The landing skids of a small quadcopter are laminate tubes, 10 mm outside and 8 mm inside, sawn square. Their open ends need closing.

What it must do:
- keep grass and dirt out of the tube;
- shield the sawn edge when the skid's end strikes the ground;
- go in by hand and stay in through landings and transport, with no glue;
- stand no more than 3 mm beyond the tube, and no wider than it, because a foam sleeve is pulled over the end when it is replaced;
- last outdoors in sun and cold.

We use 4,000 a year.

Rubber can grip the bore and cushion the edge in one piece. EPDM stands sun and cold well, and a simple press mould, parted under the head, makes the shape.

The plug is 8.6 mm in diameter, 0.6 mm more than the bore, so it holds by its own squeeze. It is 8 mm long. A solid plug that tight would be hard to push in, so a 4.5 mm hollow leaves a wall of about 2 mm that can give inward. The last 1.5 mm tapers to 7.4 mm, which enters the 8 mm bore freely.

The head is 10 mm across, flush with the tube, and covers the whole sawn edge. It is 2 mm thick, with a 1 mm radius on its outer rim so that a foam sleeve slides over it.

The model, in CadQuery:

```python
"""Skid cap."""

import cadquery as cq

SKID_D = 10
CAP_T, CAP_PLUG_D, CAP_PLUG_L, CAP_HOLLOW_D = 2, 8.6, 8, 4.5

plug, hollow = CAP_PLUG_D / 2, CAP_HOLLOW_D / 2
cap = (
    cq.Workplane("XZ")
    .polyline([(0, CAP_T), (0, -1), (hollow - 0.2, -1), (hollow, -CAP_PLUG_L), (plug - 0.6, -CAP_PLUG_L), (plug, 1.5 - CAP_PLUG_L),
               (plug, 0), (SKID_D / 2, 0), (SKID_D / 2, CAP_T)])
    .close()
    .revolve(360, (0, 0), (0, 1))
)
cap = cap.edges("%CIRCLE").edges(cq.selectors.RadiusNthSelector(0)).fillet(0.5)
cap = cap.faces(">Z").edges().fillet(1)

result = cap
```
